This is the moving front shell of a round robot vacuum. It passes each touch on to switches behind it.
- Datum: the shell's centre axis at floor level; angles from the nose, plus to the robot's left.
- It moves 3 mm rearward, then its inner wall meets chassis buffers at heights 22 to 24.5, within ±10 degrees and from 17 to 22.5 on each side. At that point they lie at radius 173.1 from the datum.
- Worst load: 100 N on the nose, 28 mm up.
- Below 20 mm a separate strip follows, of radius 176.5. It is screwed on with 2.2 mm screws at radius 171, ±80 degrees. Five more, at radius 169.6 and -29, -14, 14, 29 and 58 degrees, draw a separate sill down on the lower edge of the lidar's opening, which clamps the shell to the strip.
- Above, it covers a fixed deck whose top is at 76.1. The top cover's front edge has radius 154.5, about a point 1.5 mm behind the datum. Behind each end of the shell the cover has a slanted step, from 154 mm aside and 9.5 mm ahead of the datum to 176 mm aside and 5 mm behind it.
- Sensors look through it: a lidar beam at 42.5, from a point 124 mm ahead of the datum, over 77 degrees to the right of the nose and 103 to the left, an obstacle sensor 122 mm wide from 48 to 67, and an edge sensor from -41 to -32 degrees, 24 to 31 high. A separate frame, 1.1 mm thick and 142 mm wide, with its top at 75.5, is glued into the shell's face round the obstacle sensor's opening.
- 300,000 a year.

A thin shell must take knocks and still leave a wide view, so I mould it in PC-ABS with a 2.2 mm wall. It is 175.4 mm in radius at its foot and leans in by 0.6 degrees, which frees it from the tool.

At the top a flange turns in to radius 158. It clears the deck by 0.2 mm. At the nose it stands 5 mm from the cover, so 2 mm remains after the stroke.

The lidar's slot runs from -35.5 to 66 degrees and from 35.6 to 56.6 mm high. In the middle it rises to 70.5 mm over a width of 132 mm for the obstacle sensor. This cuts deep into the shell, so grooves and posts at ±25 degrees take two steel pins that tie the upper band to the lower one. Round the middle opening, the frame's rebate leaves only 1.05 mm of the wall; the glued frame makes up the rest.

The wall meets the middle buffer over about 60 x 2.5 mm, so 100 N gives 0.7 MPa. Side cores form the slot and edge window. Two bosses at the ends take the strip's screws. They end at 28 mm, under the flange, and stand 4.8 mm in from the wall, so a straight core can't leave them: the tool needs a lifter over each, which moves more than 5 mm inward.

The part in build123d (millimetres):

```python
"""Bumper. The origin is at floor level, 1.5 mm behind the shell's centre axis; the nose points to -y, the robot's left to +x."""

from math import acos, atan2, cos, degrees, dist, radians, sin, tan
from build123d import *

THIN = 2.2
DRAFT = 1
DEEP_DRAFT = 0.6
SMALL_PILOT = 1.7
SMALL_BOSS = 5
HEIGHT = 81
STEP_IN, STEP_OUT = (154, -11), (176, 3.5)  # the slanted step behind each end of the bumper
BUMPER_AT = (0, -1.5)
BUMPER_R = 175.4
BUMPER_FOOT = 20
BUMPER_TOP = 80.3
FLANGE_R, FLANGE_Z, FLANGE_TOP, END_GAP = 158, 76.3, 78.4, 7
SLOT_ANGLES, SLOT_Z, SLOT_CORNER, FLANGE_CORNER = (-35.5, 66), (35.6, 56.6), 1.5, 5
WINDOW_HALF, WINDOW_TOP, FRAME_HALF, FRAME_TOP, FRAME_THICK = 66, 70.5, 71, 75.5, 1.1
EDGE_ANGLES, EDGE_Z = (-41, -32), (24, 31)
SLOT_PIN_ANGLE, SLOT_PIN_R, SLOT_PIN_Z, NUB_R, NUB_H = 25, 172.4, 29, 1.9, 2
END_SCREW_ANGLE = 80
END_SCREW_R, END_BOSS_TOP = 171, 28


def polar(r, angle, centre=(0, 0)):
    return (centre[0] + r * cos(radians(angle)), centre[1] + r * sin(radians(angle)))


def on_bumper(r, angle):
    return polar(r, angle - 90, BUMPER_AT)


def heading(a, b):
    return degrees(atan2(b[1] - a[1], b[0] - a[0]))


def lean(height, draft=DRAFT):
    return abs(height) * tan(radians(draft))


def disc(r, at=(0, 0)):
    with BuildSketch() as sketch:
        with Locations(at):
            Circle(r)
    return sketch.sketch


def polygon(points, r=0):
    """Corners are rounded by r, or by a point's third number."""
    with BuildSketch() as sketch:
        corners = [p[:2] for p in points]
        clockwise = sum(a[0] * b[1] - a[1] * b[0] for a, b in zip(corners, corners[1:] + corners[:1])) < 0
        Polygon(*(corners[::-1] if clockwise else corners), align=None)
        for p in points:
            if radius := p[2] if len(p) > 2 else r:
                fillet(sketch.vertices().sort_by_distance((*p[:2], 0))[0], radius)
    return sketch.sketch


def rect(x0, x1, y0, y1, r=0):
    return polygon([(x0, y0), (x1, y0), (x1, y1), (x0, y1)], r)


def hull(*circles):
    """The outline of a belt laid round circles (centre, radius)."""
    reach = lambda c, a: c[0][0] * cos(radians(a)) + c[0][1] * sin(radians(a)) + c[1]
    outer = [max(circles, key=lambda c: reach(c, a)) for a in range(360)]
    ring = [c for c, before in zip(outer, outer[-1:] + outer) if c != before]
    normals = [heading(a[0], b[0]) - degrees(acos((a[1] - b[1]) / dist(a[0], b[0]))) for a, b in zip(ring, ring[1:] + ring[:1])]
    with BuildSketch() as sketch:
        with BuildLine():
            for (centre, r), after, start, end in zip(ring, ring[1:] + ring[:1], normals[-1:] + normals, normals):
                CenterArc(centre, r, start, (end - start) % 360)
                Line(polar(r, end, centre), polar(after[1], end, after[0]))
        make_face()
    return sketch.sketch


def wedge(angles, r0, r1=260, centre=BUMPER_AT):
    """Part of a ring, between two angles from the nose."""
    a, b = (angle - 90 for angle in angles)
    with BuildSketch() as sketch:
        with BuildLine():
            inner, outer = CenterArc(centre, r0, a, b - a), CenterArc(centre, r1, a, b - a)
            Line(inner @ 0, outer @ 0)
            Line(inner @ 1, outer @ 1)
        make_face()
    return sketch.sketch


def prisms(outlines, z0, z1, draft=0, plane=Plane.XY):
    """Each outline at its full size on z0, narrowing by the draft toward z1."""
    way = plane.z_dir * (z1 - z0)
    faces = [plane.offset(z0) * face for outline in (outlines if isinstance(outlines, list) else [outlines]) for face in outline.faces()]
    faces = [face if face.normal_at().dot(way) > 0 else -face for face in faces]
    return [Solid.extrude_taper(face, way, draft) if draft else Solid.extrude(face, way) for face in faces]


def pad(outlines, z0, z1, draft=0, plane=Plane.XY):
    add(prisms(outlines, z0, z1, draft, plane))


def pocket(outlines, z0, z1, draft=0, plane=Plane.XY):
    add(prisms(outlines, z0, z1, draft, plane), mode=Mode.SUBTRACT)


def trim(outline, z0, z1, draft=0, plane=Plane.XY):
    add(prisms(outline, z0, z1, draft, plane), mode=Mode.INTERSECT)


def posts(points, d, z0, z1, draft=DRAFT):
    """Round posts from z0, d across at their tip z1."""
    pad([disc(d / 2 + lean(z1 - z0, draft), p) for p in points], z0, z1, draft)


def bores(points, d, z0, z1, draft=0, plane=Plane.XY):
    pocket([disc(d / 2, p) for p in points], z0, z1, draft, plane)


def spun(profile, at=(0, 0), r=0):
    """A profile of (radius, z) revolved about the upright through a point."""
    return Solid.revolve(Plane((*at, 0), (1, 0, 0), (0, -1, 0)) * polygon(profile, r).face(), 360, Axis((*at, 0), (0, 0, 1)))


ALONG_Y = Plane.XZ


def step_y(x):
    return STEP_IN[1] + (x - STEP_IN[0]) * (STEP_OUT[1] - STEP_IN[1]) / (STEP_OUT[0] - STEP_IN[0])


def ahead_of_steps(gap):
    """All that lies ahead of the two slanted steps, moved forward by gap."""
    half = [(130, step_y(130) - gap), (200, step_y(200) - gap), (200, -250)]
    return polygon(half + [(-x, y) for x, y in half[::-1]])


END_SCREWS = [on_bumper(END_SCREW_R, side * END_SCREW_ANGLE) for side in (1, -1)]
SLOT_PINS = [on_bumper(SLOT_PIN_R, side * SLOT_PIN_ANGLE) for side in (1, -1)]


def bumper_r(z):
    return BUMPER_R - lean(z - BUMPER_FOOT, DEEP_DRAFT)


def bumper_layer(outside, inside):
    """A layer of the bumper's wall, between two depths under its face."""
    return spun([(bumper_r(z) - depth, z) for depth, z in ((outside, BUMPER_FOOT), (outside, HEIGHT), (inside, HEIGHT), (inside, BUMPER_FOOT))], BUMPER_AT)


def frame_outline(grow=0):
    half, top = FRAME_HALF + grow, FRAME_TOP + grow
    return polygon([(-half, SLOT_Z[1] - 5), (half, SLOT_Z[1] - 5), (half, top, 5), (-half, top, 5)])


def window_outline():
    half = [(WINDOW_HALF + 4, 45), (WINDOW_HALF + 4, SLOT_Z[1]), (WINDOW_HALF, SLOT_Z[1], 3), (WINDOW_HALF, WINDOW_TOP, 2.5)]
    return polygon(half + [(-p[0], *p[1:]) for p in half[::-1]])


def lidar_slot():
    """The long slot, the central window and the rebate of its frame. A nub stays standing round the foot of each pin."""
    with BuildPart() as slot:
        pad(wedge(SLOT_ANGLES, 169.2), *SLOT_Z)
        fillet([edge for edge in slot.edges().filter_by(GeomType.LINE) if edge.length > SLOT_Z[1]], SLOT_CORNER)
        pocket([hull((p, NUB_R), ((p[0], p[1] + 8), NUB_R + 0.05)) for p in SLOT_PINS], SLOT_Z[0], SLOT_Z[0] + NUB_H)
    with BuildPart() as part:
        add(bumper_layer(-60, FRAME_THICK + 0.05))
        trim(frame_outline(0.25), 100, 260, plane=ALONG_Y)
        add(prisms(window_outline(), 100, 260, plane=ALONG_Y)[0] & bumper_layer(-60, 5.8))
        add(slot.part)
    return part.part


def edge_window(inset=0):
    x0, x1 = (on_bumper(BUMPER_R, a)[0] for a in EDGE_ANGLES)
    return prisms(rect(x0 + inset, x1 - inset, -220, -100) - disc(171.5, BUMPER_AT), EDGE_Z[0] + inset, EDGE_Z[1] - inset)[0]


def slot_pin_grooves():
    return prisms([hull((p, 0.95), ((p[0], p[1] + 8), 1.1)) for p in SLOT_PINS], BUMPER_FOOT, SLOT_PIN_Z + 32, 0.25)


def bumper_outline():
    """Ends at the steps, with round corners to the flange."""
    with BuildSketch() as sketch:
        add(ahead_of_steps(END_GAP) - disc(FLANGE_R - 0.8, BUMPER_AT))
        fillet([v for v in sketch.vertices() if abs(v.X) < FLANGE_R and v.Y > -50], FLANGE_CORNER)
    return sketch.sketch


top = bumper_r(BUMPER_TOP)
profile = [(BUMPER_R - THIN, BUMPER_FOOT), (BUMPER_R, BUMPER_FOOT), (top, BUMPER_TOP - 0.4), (top - 0.4, BUMPER_TOP), (top - 1.7, BUMPER_TOP, 0.5), (top - 2.6, FLANGE_TOP),
           (FLANGE_R + 2.2, FLANGE_TOP), (FLANGE_R, FLANGE_TOP - 1), (FLANGE_R, FLANGE_Z), (bumper_r(FLANGE_Z) - THIN, FLANGE_Z)]
with BuildPart() as part:
    add(spun(profile, BUMPER_AT))
    trim(bumper_outline(), BUMPER_FOOT, HEIGHT, DEEP_DRAFT)
    posts(SLOT_PINS, 3.8, FLANGE_Z, SLOT_PIN_Z, DEEP_DRAFT)
    posts(END_SCREWS, SMALL_BOSS, END_BOSS_TOP, BUMPER_FOOT)
    bores(END_SCREWS, SMALL_PILOT, BUMPER_FOOT, END_BOSS_TOP - 1.5)
    add([lidar_slot(), edge_window(), *slot_pin_grooves()], mode=Mode.SUBTRACT)

result = part.part
```
